Design a closing cap for a pivot bearing on a robot's gas spring. Take the housing's outer face as zero and count inward. The bore is 89.97 mm across, and the bearing's outer ring, 90 mm outside and 77 mm inside, starts at 27.5 mm. The ring is pressed in, but the cap should stop it if it creeps outward; allow 1 kN. The pin's end and its retaining ring, up to 58 mm across, reach out to 20.5 mm and turn with respect to the cap. The housing has six M6 threads, 11 mm deep, on a 108 mm circle, in a face that is 128 mm across on the smaller of the two housings. Grease has to stay in and wood dust out. Nothing should stick out that catches a cable. Two per robot, 2,000 a year.

The cap is a turned cup with a flange. Its 89.90 mm spigot goes 27.3 mm deep and stops 0.2 mm short of the bearing's outer ring. So the flange always seats on the housing, and the ring can creep only that far. The cup is bored to 80 mm: its rim meets the outer ring alone, and the pin's end has 11 mm of room all round.

The spigot is turned to 89.90 mm, +0/-0.03, because the bore's N7 tolerance reaches down to 89.955 mm. That leaves at least 0.055 mm of play. A spigot of 89.96 mm would have only 0.01 mm in the 89.97 mm bore, and in the smallest bores it wouldn't go in.

Load is small, so 6061 aluminium is enough and turns quickly. The flange is 126 mm across and 9 mm thick. Counterbores 6 mm deep sink the M6 heads flush and leave 3 mm under them. The flange's outer edge is bevelled, so a cable slides over it. The long close spigot and the flat flange keep grease and dust apart. The cap is tumbled, then painted on its outside only: the spigot and the flange's seat are masked, as a coat of 0.05 mm would make the spigot 0.1 mm larger, and its play can be as little as 0.055 mm.

The model, in build123d:

```python
"""Eye cap. z = 0 is the housing's outer face and z rises outward, so depths into the housing are negative."""

import math
from functools import cache
from typing import NamedTuple
from build123d import *

PITCH = {3: 0.5, 4: 0.7, 5: 0.8, 6: 1, 8: 1.25, 10: 1.5, 12: 1.75, 16: 2, 20: 2.5, 24: 3}
CLEARANCE = {3: 3.4, 4: 4.5, 5: 5.5, 6: 6.6, 8: 9, 10: 11, 12: 13.5, 16: 17.5, 20: 22}  # ISO 273, medium
COUNTERBORE = {4: 8, 5: 10, 6: 11, 8: 15, 10: 17.5, 12: 20, 16: 26, 20: 40}
STOCK = 3  # machining allowance on castings
PRESS = 0.02
SLIP = 0.1  # the spigot is so much under 90, as the bore's N7 reaches down to 89.955; turned to +0/-0.03
LEAD = 0.5  # lead-in chamfer


def polar(radius, angle):
    return radius * math.cos(math.radians(angle)), radius * math.sin(math.radians(angle))


def ring(circle, count, first=0):
    return tuple(polar(circle / 2, first + 360 * k / count) for k in range(count))


def steps(z, *lands):
    """The (diameter, z) outline of lands (diameter, length) that follow each other from z."""
    points = []
    for d, length in lands:
        points += [(d, z), (d, z + length)]
        z += length
    return tuple(points)


class Bolts(NamedTuple):
    """A set of screws: at lies on the joint face with z toward the heads, which bear grip above it."""
    at: Location
    spots: tuple
    m: int
    grip: float
    length: float
    sink: float = 0  # depth of the counterbore
    through: float = 0  # thickness of the tapped piece, if it is tapped right through
    fine: float = 0  # the pitch, if it isn't coarse
    lead_in: bool = False  # at the counterbore's mouth

    def moved(self, frame):
        return self._replace(at=frame * self.at)

    def places(self, *frames, lift=0):
        return [frame * self.at * Pos(x, y, self.grip + lift) for frame in frames or [Location()] for x, y in self.spots]

    @property
    def pitch(self):
        return self.fine or PITCH[self.m]

    @property
    def tap_depth(self):
        return self.through or math.ceil(self.length - self.grip + 1.5 * self.pitch)

    @property
    def drill_depth(self):
        return self.through or self.tap_depth + math.ceil(2 * self.pitch)


class Land(NamedTuple):
    """A flat machined face: at lies on it with z toward the tool."""
    at: Location
    width: float
    height: float
    depth: float = STOCK + 1
    corner: float = 9


class Machining(NamedTuple):
    faces: tuple = ()
    drilled: tuple = ()
    tapped: tuple = ()
    jigged: tuple = ()  # round seats and tapped Bolts that are drilled in a jig; none here


class Round(NamedTuple):
    """A turned piece: (diameter, z) outlines with z rising, and grooves (root diameter, z, width)."""
    outside: tuple
    inside: tuple = ()
    grooves: tuple = ()


class Bearing(NamedTuple):
    bore: float
    outside: float
    width: float

    @property
    def seat(self):  # N7
        return self.outside - (PRESS if self.outside < 70 else 1.5 * PRESS)


B22210 = Bearing(50, 90, 23)
EYE_WIDTH = 78
EYE_CAP_BOLTS = Bolts(Location(), ring(108, 6), 6, 3, 12, 6)
EYE_CAP_REACH = (EYE_WIDTH - B22210.width) / 2 - 0.2
EYE_CAP = Round((*steps(-EYE_CAP_REACH, (90 - SLIP, EYE_CAP_REACH), (126, 7)), (122, 9)), steps(-EYE_CAP_REACH, (80, EYE_CAP_REACH)))


def slab(at, width, height, corner, z0, z1, edge=0, bevel=0):
    """A block with round corners; edge rounds the rim of its top, bevel chamfers it."""
    with BuildPart() as block:
        with BuildSketch(Plane.XY.offset(z0)):
            RectangleRounded(width, height, corner) if corner else Rectangle(width, height)
        extrude(amount=z1 - z0)
        if edge:
            fillet(block.edges().group_by(Axis.Z)[-1], edge)
        if bevel:
            chamfer(block.edges().group_by(Axis.Z)[-1], bevel)
    return block.part.moved(at)


def spun(at, *corners):
    """A body of revolution about z from corners (radius, z) or (radius, z, fillet)."""
    with BuildPart() as body:
        with BuildSketch(Plane.XZ) as section:
            Polygon(*(corner[:2] for corner in corners), align=None)
            for r, z, radius in (corner for corner in corners if len(corner) > 2):
                fillet(section.vertices().sort_by_distance((r, z, 0))[0], radius)
        revolve(axis=Axis.Z)
    return body.part.moved(at)


def drill(bolts):
    hole = [(CLEARANCE[bolts.m] / 2, 0), (CLEARANCE[bolts.m] / 2, bolts.grip)]
    if bolts.sink:
        hole += [(COUNTERBORE[bolts.m] / 2, bolts.grip), (COUNTERBORE[bolts.m] / 2, bolts.grip + bolts.sink - LEAD * bolts.lead_in)]
    if bolts.lead_in:
        hole += [(COUNTERBORE[bolts.m] / 2 + LEAD, bolts.grip + bolts.sink)]
    cutter = spun(Location(), (0, 0), *hole, (0, hole[-1][1]))
    return [cutter.moved(place) for place in bolts.places(lift=-bolts.grip)]


def tap(bolts):
    major, core = bolts.m / 2, (bolts.m - bolts.pitch) / 2
    foot = [(0, -bolts.through)] if bolts.through else [(core, -bolts.tap_depth), (core, -bolts.drill_depth), (0, -bolts.drill_depth - 0.6 * core)]
    cutter = spun(Location(), (0, 0), (major, 0), (major, -bolts.tap_depth), *foot)
    return [cutter.moved(place) for place in bolts.places(lift=-bolts.grip)]


def recess(face):
    if isinstance(face, Land):
        return slab(face.at, face.width, face.height, face.corner, 0, face.depth)
    r = face.d / 2
    mouth = [(r, face.depth - LEAD), (r + LEAD, face.depth)] if face.fit else [(r, face.depth)]
    return spun(face.at, (0, -0.6 * r * face.point), (r, 0), *mouth, (0, face.depth))


def machine(work):
    """Cuts faces and seats, then holes, in the piece being built."""
    faces, tapped = ([item for item in (*work.faces, *work.tapped, *work.jigged) if isinstance(item, Bolts) == threaded] for threaded in (False, True))
    holes = [*(hole for bolts in work.drilled for hole in drill(bolts)), *(hole for bolts in tapped for hole in tap(bolts))]
    for cutters in ([recess(face) for face in faces], holes):
        if cutters:
            add(cutters, mode=Mode.SUBTRACT)


def section(shape):
    """The (radius, z) corners of a turned piece, anticlockwise, its square outer corners chamfered."""
    (_, z0), (_, z1) = shape.outside[0], shape.outside[-1]
    inside = list(shape.inside) or [(0, z0), (0, z1)]
    if inside[-1][1] < z1 - 1e-6:
        inside += [(0, inside[-1][1]), (0, z1)]
    loop = [Vector(d / 2, z) for d, z in (*shape.outside, *reversed(inside))]
    corners = []
    for before, here, after in zip(loop[-1:] + loop, loop, loop[1:] + loop[:1]):
        come, go = here - before, after - here
        if here.X and come.normalized().cross(go.normalized()).Z > 0.999 and min(come.length, go.length) > 2 * LEAD:
            corners += [here - come.normalized() * LEAD, here + go.normalized() * LEAD]
        else:
            corners.append(here)
    return [(round(p.X, 4), round(p.Y, 4)) for p in corners]


@cache
def turned(shape):
    with BuildPart() as piece:
        with BuildSketch(Plane.XZ):
            Polygon(*section(shape), align=None)
            for d, z, width in shape.grooves:
                with Locations((d / 2, z)):
                    Rectangle(10, width, align=Align.MIN, mode=Mode.SUBTRACT)
        revolve(axis=Axis.Z)
    return piece.part


EYE_CAP_WORK = Machining((), (EYE_CAP_BOLTS,))
blank = turned(EYE_CAP)
work = EYE_CAP_WORK

with BuildPart() as piece:
    add(blank)
    machine(work)

result = piece.part
```
